On a robot's tool flange, the end of the supply hose must be held well out to the side of the suction head. Distances count from the flange's axis. A 6 mm steel plate on the flange runs outward and ends in an open slot, 22.2 mm wide, from 86 to 111 mm. Your part starts in that slot, becomes one with the plate, and continues straight out. A standard clamp with a 22 mm bore, 36 mm long, grips it with its middle at 198 mm and must be free to turn to any angle while it is set. The hose pulls up to 250 N, acting 84 mm from the part's centre line. Keep it light, since it rides on the wrist. It gets wet daily. 500 needed a year.

A clamp that turns freely while it is set needs a round part, and low weight favours a tube over a bar. Plain mild steel welds to the plate without trouble. So this is a piece of 22 mm tube with a 17 mm bore, sawn to 136 mm, with no other machining.

It fills the slot from 86 mm, which gives 25 mm of weld along each side, and ends at 222 mm, 6 mm beyond the clamp. Where the slot ends, the hose's 250 N bends it with 250 × 87 = 21,750 N mm, or 32 MPa. The offset hose also twists it with 250 × 84 = 21,000 N mm, about 16 MPa of shear. Both are small for S235, which leaves room for the notch at the weld's end. The ends are tumbled before welding, and the powder coat follows it.

The part in CadQuery (millimetres):

```python
"""Hose arm."""

import cadquery as cq

ARM_D = 22
ARM_BORE = 17
ARM_START = 86
ARM_END = 222

result = (
    cq.Workplane("XY", origin=(0, 0, ARM_START))
    .circle(ARM_D / 2)
    .circle(ARM_BORE / 2)
    .extrude(ARM_END - ARM_START)
)
```
